Waste liquid from a pipetting robot's tips goes into a small tank that hangs inside the waste bin and lifts out for washing. Design the tank's body: floor, both end walls and whatever it hangs by.

Heights are from the floors of two notches in the bin's side walls, which carry the tank.
- The bin's side walls are 1 mm thick and 120 mm apart inside. Each notch is 21.6 mm wide.
- Two flat plates, made separately, close the tank's front and rear. They are 118 mm wide, stand 21 mm apart and reach from 60 mm below the datum to 6 above. Their corners have a radius of 2 mm.

The tank must hold at least 100 ml without leaking and go in from above without tools. It meets water-based reagents and 70% ethanol, and is washed often. 150 robots a year, one tank in each.

One strip of 304 stainless sheet, 1 mm thick and 21 wide, makes floor, end walls and hanging ears. Its four bends are parallel, so it folds simply, and the flat plates are welded along its two edges. Stainless stands the reagents, the ethanol and the washing.

The body is 118 mm wide outside, which leaves 1 mm to the bin's wall at each end. The ears turn outward at notch level with an inside radius of 1 mm. That radius ends where the bin's wall begins, so the ears lie flat on the notches. They are 10 mm long and reach 8 past the wall. In the notches they have 0.3 mm at each side, which places the tank front to back.

At the floor the outside radius is 2 mm, the same as the plates' corners, so the weld seam follows one line.

To the brim it holds 116 x 21 x 60 mm = 146 ml. At 100 ml the surface is still 19 mm below the brim.

CAD program (FreeCAD, mm):

```python
"""Liquid tank. The notch floors, from which the brief measures heights, are at z = 10."""

import math
import FreeCAD as App
import Part
from FreeCAD import Vector

BIN_W = 122
TANK_L = 21
TANK_LOW = -50
TANK_EAR = 10
Y = Vector(0, 1, 0)


def both(half, centre=0):
    return centre - half, centre + half


def rounded(points, radii):
    """Edges along the points, with an arc at each corner between the ends."""
    edges, here = [], points[0]
    for before, p, after, r in zip(points, points[1:], points[2:], radii):
        u, v = (before - p).normalize(), (after - p).normalize()
        turn = (math.pi - u.getAngle(v)) / 2
        first = p + u * (r * math.tan(turn))
        last = p + v * (r * math.tan(turn))
        middle = p + (u + v).normalize() * (r / math.cos(turn) - r)
        edges.append(Part.LineSegment(here, first).toShape())
        edges.append(Part.Arc(first, middle, last).toShape())
        here = last
    edges.append(Part.LineSegment(here, points[-1]).toShape())
    return edges


def folded(line, t, start, end):
    """Sheet of thickness t on the left of a line, bent at each corner to an inside radius t."""
    line = [Vector(x, start, z) for x, z in line]
    normals = [(b - a).cross(Y).normalize() for a, b in zip(line, line[1:])]
    pairs = list(zip(normals[:1] + normals, normals + normals[-1:]))
    other = [p + (a + b) * (t / (1 + a.dot(b))) for p, (a, b) in zip(line, pairs)]
    # the line is on the outside of a left bend
    radii = [2 * t if a.cross(b).y < 0 else t for a, b in pairs[1:-1]]
    edges = rounded(line, radii)
    edges.append(Part.LineSegment(line[-1], other[-1]).toShape())
    edges += rounded(other[::-1], [3 * t - r for r in radii[::-1]])
    edges.append(Part.LineSegment(other[0], line[0]).toShape())
    return Part.Face(Part.Wire(edges)).extrude(Y * (end - start))


half, ear = BIN_W / 2 - 2, TANK_EAR
result = folded([(-half - 10, ear), (-half, ear), (-half, TANK_LOW), (half, TANK_LOW), (half, ear), (half + 10, ear)], 1, *both(TANK_L / 2))

Part.show(result)
```
